Two identical contacts bring the current out of a toy's moulded AA battery tray; one meets a cell's plus cap, the other carries a soldered coil spring with a 3.8 mm inside diameter. Each is pushed up from the tray's open rim into a slot 11.1 mm wide and 9.6 mm high, centred on the cell's axis. The slot is about 0.4 mm deep, and its lips, 9 mm apart, stand 1.2 mm in front of it. The tray's roof ends 8.3 mm above the axis and has a 3.2 mm wide slit, through which a thin wire must be reached for soldering. Up to 1.7 A flows for a moment. A cell put in backwards must not make contact. Leaking cells and damp are to be expected. 200,000 a year.

Reversed cells decide the face. I emboss a pip 0.8 mm high: a plus cap reaches it between the lips, but a flat minus end stops on the lips, 0.4 mm short. The same pip is 3.6 mm across at its foot and centres the 3.8 mm spring, so one part serves both places.

The plate is 11 x 9.6 mm. A barb on each edge stands out 0.3 mm and bites into the slot, so no screw or glue is needed. A tab, 2.8 mm wide and 6.5 mm long, goes up through the slit and ends 3 mm above the roof. The wire is soldered in its 1.5 mm hole. Beside the hole 0.52 mm2 of steel is left, or 3.3 A/mm2 at the peak, which is harmless.

Mild steel strip is cheap to emboss, pierce and blank in one tool, and the hole also pilots the strip. Nickel plating takes solder and slows rust.

The part in FreeCAD (millimetres):

```python
"""Terminal. The cell's axis is Z, and Y points up to the tray's roof. With bridge=True the functions draw the wider contact that joins the two cells at the tray's other end."""

import FreeCAD as App
import Part
from FreeCAD import Vector
from math import radians, sin, tan

CELL_Y = 7.3
STRIP, CONTACT, BARB, TAB, TAB_HOLE, TAB_END = 0.4, (11, 9.6), 0.3, (2.8, 6.5), 1.5, 1.4
PIP = (2, 0.8)  # embossed in each contact: its top, its height


def post(at, d, z0, z1, draft):
    wide = d / 2 + abs(z1 - z0) * tan(radians(draft))
    return Part.makeCone(d / 2, wide, abs(z1 - z0), Vector(*at, z0), Vector(0, 0, z1 - z0))


def contact_corners(bridge):
    """x, y and radius of a contact's outline, about the cell's axis or the middle between both. A barb on each edge bites into the slot."""
    x, y = CONTACT[0] / 2 + CELL_Y * bridge, CONTACT[1] / 2
    right = [(x, -y, 0.5), (x, -1, 0), (x + BARB, -1, 0), (x, 0.5, 0), (x, y, 0.5)] + ([] if bridge else [(TAB[0] / 2, y, 0.3), (TAB[0] / 2, y + TAB[1], 0.8)])
    return right + [(-x, y, r) for x, y, r in right[::-1]]


def contact_hole(bridge):
    """It pilots the strip in the die; a terminal's wire is soldered in it."""
    return 0, 0 if bridge else CONTACT[1] / 2 + TAB[1] - TAB_END


def contact_pips(bridge):
    """A terminal's single pip meets a cell's plus cap or centres a spring; a bridge has one pip for each."""
    return [(-CELL_Y, 0), (CELL_Y, 0)] if bridge else [(0, 0)]


def rounded_wire(corners):
    """A closed wire through corners of x, y and radius."""
    points = [Vector(x, y, 0) for x, y, _ in corners]
    bends = []
    for i, (p, (_, _, r)) in enumerate(zip(points, corners)):
        if not r:
            bends.append((p, p, p))
            continue
        u = (points[i - 1] - p).normalize()
        v = (points[(i + 1) % len(points)] - p).normalize()
        half = u.getAngle(v) / 2
        middle = p + (u + v).normalize() * (r / sin(half) - r)
        bends.append((p + u * (r / tan(half)), middle, p + v * (r / tan(half))))
    edges = []
    for i, (start, middle, end) in enumerate(bends):
        edges.append(Part.LineSegment(bends[i - 1][2], start).toShape())
        if corners[i][2]:
            edges.append(Part.Arc(start, middle, end).toShape())
    return Part.Wire(edges)


def make_contact(bridge):
    flat = Part.Face(rounded_wire(contact_corners(bridge)))
    contact = flat.extrude(Vector(0, 0, STRIP))
    contact = contact.cut(Part.makeCylinder(TAB_HOLE / 2, STRIP, Vector(*contact_hole(bridge), 0)))
    for at in contact_pips(bridge):
        contact = contact.fuse(post(at, PIP[0], STRIP + PIP[1], STRIP, 45))
        contact = contact.cut(post(at, PIP[0], PIP[1], 0, 45))
    return contact.removeSplitter()


result = make_contact(False)
Part.show(result)
```
